- Job: holds the two bearings of a small scanner turret upright on its base plate.
- Datum: turret axis, top of the base plate, mm.
- Bearings: 20 × 32 × 7, at z 4 to 11 and z 14 to 21. Their inner rings are fixed to the turning shaft; the outer rings must slide.
- A wave washer, 31.6 × 26.4 and 1.6 high under load, lies on the lower bearing and preloads the pair with 50 N.
- A spacer of 23.6 diameter turns between the inner rings.
- The base plate has four 3.4 holes on a 38.5 circle; M3 screws come up through them, 6 beyond the plate.
- The motor's plate locates on the outside at z 12 to 13.5, and this sets the distance between the gears.
- Room: 50 diameter. A gear turns above z = 22.
- The turning head weighs 5 N. Five a year, dry use.

Loads are small; alignment matters. The two bearing seats must share one axis, and the outside must run true to them because it sets the gears. A body turned from 6061-T6 bar gives this: both seats are bored in one chucking, the far one through the lip between them.

The seats are 32.01 mm, so the outer rings slide and the washer can load them. The lip is 1.4 mm thick, from z = 12.6 to 14. The upper bearing rests on it from above and the washer pushes on it from below. Its 29 mm bore clears the turning spacer by 2.7 mm all round.

An outside diameter of 45 mm leaves a 6.5 mm wall. The M3 threads on the 38.5 mm circle then have 1.75 mm of metal on each side. They are 7 mm deep from below. The body is 21 mm high, flush with the upper bearing and 1 mm under the gear. Half-millimetre chamfers lead the bearings in.

CAD program (CadQuery, mm):

```python
"""Bearing carrier."""

import math
import cadquery as cq

PLATE_T = 2
ROOF = 53
TURRET_FLOOR = ROOF + PLATE_T
BEARING_OD = 32
BEARING_B = 7
SEAT_D = BEARING_OD + 0.01
CARRIER_D, CARRIER_LIP, CARRIER_CIRCLE, LIP_T = 45, 29, 38.5, 1.4
WAVE_H = 1.6
SPACER_H = WAVE_H + LIP_T
BEARING_LOW = TURRET_FLOOR + 4
BEARING_HIGH = BEARING_LOW + BEARING_B + SPACER_H
CARRIER_H = BEARING_HIGH + BEARING_B - TURRET_FLOOR


def ring(diameter, angles):
    return [(diameter / 2 * math.cos(math.radians(a)), diameter / 2 * math.sin(math.radians(a))) for a in angles]


DIAGONALS = (45, 135, 225, 315)


def turned(*half):
    """A body of revolution about z."""
    return cq.Workplane("XZ").polyline(half).close().revolve(360, (0, 0, 0), (0, 1, 0))


CARRIER_THREAD, EDGE = 7, 0.5


def carrier_profile():
    seat, lip, outer = SEAT_D / 2, CARRIER_LIP / 2, CARRIER_D / 2
    low, high = BEARING_HIGH - LIP_T - TURRET_FLOOR, BEARING_HIGH - TURRET_FLOOR
    return [(seat + EDGE, 0), (outer - EDGE, 0), (outer, EDGE), (outer, CARRIER_H - EDGE), (outer - EDGE, CARRIER_H), (seat + EDGE, CARRIER_H),
            (seat, CARRIER_H - EDGE), (seat, high), (lip, high), (lip, low), (seat, low), (seat, EDGE)]


holes = cq.Workplane("XY").pushPoints(ring(CARRIER_CIRCLE, DIAGONALS))

carrier = (
    turned(*carrier_profile())
    .cut(holes.circle(1.5).extrude(CARRIER_THREAD))  # M3
    .cut(
        cq.Workplane("XY")
        .pushPoints(ring(CARRIER_CIRCLE, DIAGONALS))
        .circle(1.25)
        .extrude(CARRIER_THREAD + 2)
    )
)

result = carrier
```
